Leads cross the hinge of a waffle maker inside a coiled guard, which is laid into an open slot of a cover; the part closes what is left of that slot against batter and fingers. With x from the middle, y from the heel end and z outward from the joint, in mm, the slot is 7.3 wide and runs to the cover's front edge at y 40.5. The cover spans z 9.3 to 11.6, with a lip 2 mm thick behind that edge. The guard stands at y 24.5 and is 7 across, flaring to 9.5 between z 11.6 and 12.9. A metal tray lies at z 13.5, and its tongue under the slot is 16 wide and starts at y 29.25. The plate beside it runs near 180 °C, and 120,000 are needed a year.

The gap has to be shut beside a hot plate, round a guard that flexes, with no fastener in reach. Silicone stands the heat and seals by being squeezed, and it compression moulds in a simple two-part tool.

The plug is about 0.3 mm wider than the slot, so it grips both flanks, and its face lies flush with the cover. Behind the cover, a 15 mm wide flange stops it from being pushed or pulled out through the slot. The flange is 2.2 mm thick in a space of 1.9 mm, a squeeze of 14%. It ends just short of the cover's front lip.

The rear end is hollowed to the guard's own outline, flare included, so the plug closes against the coil. The outer sides have 1° of draft.

The model, in OpenSCAD:

```openscad
// Slot filler. It shuts the heel cover's slot up to the wire guard; its flange is squeezed between the cover and the tray

$fn = 96;

PLAY = 0.3;
RIM = 9;
PLATE_L = 180;
PLATE_Y = 131;
REAR = PLATE_Y - PLATE_L / 2;
COVER_T = 2.3;
TRAY_Z = 13.5;
CONDUIT_Y = 24.5;
CONDUIT_D = 7;
CONDUIT_Z = 16;
BELL_D = 9.5;
BELL = [
    [BELL_D / 2, CONDUIT_Z],
    [BELL_D / 2, RIM + PLAY + COVER_T + 1.3],
    [CONDUIT_D / 2, RIM + PLAY + COVER_T]
];
FILLER_W = 15;
FILLER_SQUEEZE = 0.3;

// A block of w x l that hangs from z0 down to z1 and narrows toward z1.
module block(y, w, l, z0, z1, taper) {
    h = z0 - z1;
    inset = 2 * h * tan(taper);
    translate([0, y, z0])
        mirror([0, 0, 1])
            linear_extrude(height = h, scale = [(w - inset) / w, (l - inset) / l])
                square([w, l], center = true);
}

// What the wire guard fills, on one side of the joint.
module guard_room() {
    translate([0, CONDUIT_Y, 0])
        rotate_extrude()
            polygon(concat([[0, CONDUIT_Z]], BELL, [[CONDUIT_D / 2, 0], [0, 0]]));
}

face = RIM + PLAY;
floor_z = TRAY_Z + FILLER_SQUEEZE;
start = CONDUIT_Y + 1;
edge = REAR - 0.5;

difference() {
    union() {
        block((start + edge) / 2, CONDUIT_D + PLAY + 1.5 * FILLER_SQUEEZE, edge - start, floor_z, face, taper = 1);
        // flange, behind the cover's lip
        block((start + edge - 2.1) / 2, FILLER_W, edge - 2.1 - start, floor_z, face + COVER_T, taper = 1);
    }
    guard_room();
}
```
